A worm reducer turns at 30 rpm and drives a conveyor drum through duplex roller chain 08B-2. The drum has 36 teeth and should turn at about 14 rpm. This sprocket goes on the reducer's shaft, which is 28 mm in diameter for 70 mm from its free end to a 35 mm shoulder. An 8 × 7 × 56 mm key sits midway along, 4 mm deep in the shaft. The chain's middle runs 10.45 mm in from the free end. Torque is 60 N m, 120 at peak, and the drive stands open to wood dust. Twenty a year.

Speed sets the tooth count: 30 × 17/36 = 14.2 rpm, so it has 17 teeth. The pitch circle is 69.1 mm, and peak torque pulls the chain with 120/0.0346 = 3.5 kN.

The piece is turned from C45, its teeth milled and its keyway broached, then hardened, because dust on an open chain grinds the flanks. An open chain also draws fingers in where it runs onto the teeth, here with up to 3.5 kN, and nothing on this sprocket prevents that. A fixed guard must cover the chain and both sprockets before the drive runs. It is a piece of its own, asked of the conveyor's designer: a sheet steel case about 780 × 190 × 70 mm, screwed to the conveyor's frame so that it comes off only with a tool. It is closed all round, 15 mm clear of the chain, with gaps of at most 6 mm where the hubs pass through its back, wherever the reducer stands in its 10 mm of slide either way for tensioning. This sprocket suits it: between the chain's pins, which end 26 mm from the free end, and the set screw's hole, which starts at 51 mm, 25 mm of plain hub is free for the case's back.

The chain runs at the shaft's free end while the shoulder lies 70 mm in, so the hub is 70 mm long and bears on the shoulder. No spacer is needed. The hub is 54 mm across, which passes under the chain's side plates with about 1 mm to spare.

At peak the key's flank in the hub sees 120/0.014/(48 × 3), about 60 MPa. An M8 set screw, 15 mm from the inner end, presses on the key and holds the sprocket in place. Over the key it has nearly 10 mm of metal to thread into.

CAD program (CadQuery, mm):

```python
"""Worm sprocket."""

import math
import cadquery as cq

CHAMFER = 1
WORM_KEY = (8, 7, 56, 4, 3.3)
WORM_SHAFT = 28
PITCH = 12.7
CHAIN_ROWS = 13.9
TOOTH_W, TOOTH_SEAT, TOOTH_FLANK = 7, 4.4, 22
WORM_SPROCKET = dict(teeth=17, tip=75, groove=54, hub=54, length=70, bore=WORM_SHAFT, key=WORM_KEY)
SET_SCREW_END = 15


def pitch_radius(teeth):
    return PITCH / 2 / math.sin(math.pi / teeth)


def gap_corners(teeth, seat, reach):
    """One flank of the tooth gap on +x: where it leaves the roller seat, and a point that far along it."""
    a = math.radians(TOOTH_FLANK)
    x, y = pitch_radius(teeth) - seat * math.sin(a), seat * math.cos(a)
    return (x, y), (x + reach * math.cos(a), y + reach * math.sin(a))


def sprocket(teeth, tip, groove, hub, length, bore, key):
    (x0, y0), (x1, y1) = gap_corners(teeth, TOOTH_SEAT, PITCH / 2)
    c, rows = CHAMFER, []
    for z in (0, -CHAIN_ROWS):
        rows += [(groove / 2, z), (tip / 2 - c, z), (tip / 2, z - c), (tip / 2, z - TOOTH_W + c), (tip / 2 - c, z - TOOTH_W), (groove / 2, z - TOOTH_W)]
    gap = (
        cq.Workplane("XY")
        .moveTo(x0, y0)
        .threePointArc((pitch_radius(teeth) - TOOTH_SEAT, 0), (x0, -y0))
        .lineTo(x1, -y1)
        .lineTo(x1, y1)
        .close()
        .extrude(-CHAIN_ROWS - TOOTH_W)
        .val()
    )
    gaps = cq.Workplane("XY").polarArray(0, 0, 360, teeth).eachpoint(lambda loc: gap.moved(loc))
    body = (
        cq.Workplane("XZ")
        .polyline([
            (bore / 2, 0),
            *rows[1:-1],
            (hub / 2, -CHAIN_ROWS - TOOTH_W),
            (hub / 2, c - length),
            (hub / 2 - c, -length),
            (bore / 2 + c, -length),
            (bore / 2, c - length),
        ])
        .close()
        .revolve(360, (0, 0, 0), (0, 1, 0))
    )
    keyway = cq.Workplane("XY", origin=(0, 0, -length)).box(bore / 2 + key[4], key[0], length, centered=(False, True, False))
    set_screw = cq.Workplane("YZ", origin=(0, 0, SET_SCREW_END - length)).circle(8 / 2).extrude(hub)
    return body.cut(gaps).cut(keyway).cut(set_screw)


result = sprocket(**WORM_SPROCKET)
```
